Behind the cab of a 1:87 bulldozer model lies a yellow walkway with a raised kerb, which also holds the rear guard rail; 20,000 a year. The datum is the middle of the flat deck's rear edge, with x forward. The deck has 1.3 mm holes at x 3, 11 mm to each side; the cab begins at x 6.8, and the arch's feet cover x 7.9 to 13.9 out to 12.3 mm from the middle. The rail's six rear posts stand at x −3, 4.6 mm apart, each with a tab 1.2 mm wide that reaches 1.2 mm forward, from 1.2 to 2.8 mm above the deck. Its side posts stand on the deck, with inner faces 14 mm from the middle at the rear and opening forward by 0.7°; on the left they continue to x 17. The rail is glued on, has its top bar 12 mm above the deck and may be pushed with 2 N.

The walkway is yellow and lightly loaded, so it is moulded in yellow ABS and needs no spraying.

Its floor is 1.2 mm thick and stops at x 4.5, ahead of the pegs and short of the cab. The kerb rises to 2.8 mm above the deck along the rear and both sides. On the left it continues as a narrow strip to x 18, so the side posts there have something to be glued to. The strip's inner face is 12.7 mm from the middle, 0.4 mm outside the arch's feet.

The kerb's sides follow the rail's 0.7° opening, 0.1 mm inside its posts, which leaves room for glue. Six notches, 1.4 mm wide, take the rail's tabs, so the rail is placed by shape and a push sideways doesn't rest on glue alone. A push to the rear draws the tabs straight out of the notches, and a push forward at the top bar levers them out over the kerb's top edge, so in both the glue must hold. To the rear, 2 N at the top bar tips the rail about the kerb's foot with 2 × 12 = 24 N·mm. The glue on the tabs' flanks, 6 × 2 × 1.2 × 1.6 = 23 mm² at a mean height of 2 mm, then carries 12 N, or 0.5 MPa. Forward, 2 N tips the rail about the kerb's top edge, 2.8 mm up, with 2 × 9.2 = 18.4 N·mm. The tabs' middle lies only 0.8 mm below that edge, so the glue carries 23 N, or 1 MPa, if the side posts' help is left out. A sound glued joint in ABS bears several times that.

Two 1.1 mm pegs locate the piece on the deck. All features open up or down, so the mould needs no slides.

The part in FreeCAD (millimetres):

```python
"""Platform. The origin is the whole model's; the middle of the deck's rear edge lies at x 2.5, z 36.3."""

from math import radians, tan
import FreeCAD as App
import Part
from FreeCAD import Vector

SLIM_DRAFT = 0.7
PEG = 1.1
PLAY = 0.2
DECK_Z = 36.3
KERB_X = -0.5
KERB_Y = 14
KERB_T = 1.2
KERB_Z = 39.1
POSTS, POST_PITCH, TAB_W = 6, 4.6, 1.2  # each rear post has a tab in a notch of the kerb
PLATFORM_PEGS = [(5.5, -11), (5.5, 11)]


def kerb_y(x):
    """The platform's sides open toward the front, which is its rail's draft."""
    return KERB_Y + (x - KERB_X) * tan(radians(SLIM_DRAFT))


def side(x):
    return kerb_y(x) - PLAY / 2  # room for glue inside the rail's posts


inner = KERB_Y - KERB_T - PLAY / 2

outline = [(KERB_X, -side(KERB_X)), (7, -side(7)), (7, inner), (20.5, inner), (20.5, side(20.5)), (KERB_X, side(KERB_X))]
wire = Part.makePolygon([Vector(x, y, DECK_Z) for x, y in outline + outline[:1]])
platform = Part.Face(wire).extrude(Vector(0, 0, KERB_Z - DECK_Z))

pocket = Part.makeBox(
    8 - KERB_X - KERB_T, 2 * inner, 40 - DECK_Z - KERB_T,
    Vector(KERB_X + KERB_T, -inner, DECK_Z + KERB_T),
)
notches = [
    Part.makeBox(
        KERB_T, TAB_W + PLAY, 40 - DECK_Z - KERB_T,
        Vector(KERB_X, (i - (POSTS - 1) / 2) * POST_PITCH - (TAB_W + PLAY) / 2, DECK_Z + KERB_T),
    )
    for i in range(POSTS)
]
pegs = [Part.makeCylinder(PEG / 2, 1.2, Vector(x, y, DECK_Z - 1.2)) for x, y in PLATFORM_PEGS]

result = platform.cut(pocket).cut(notches).multiFuse(pegs).removeSplitter()
Part.show(result)
```
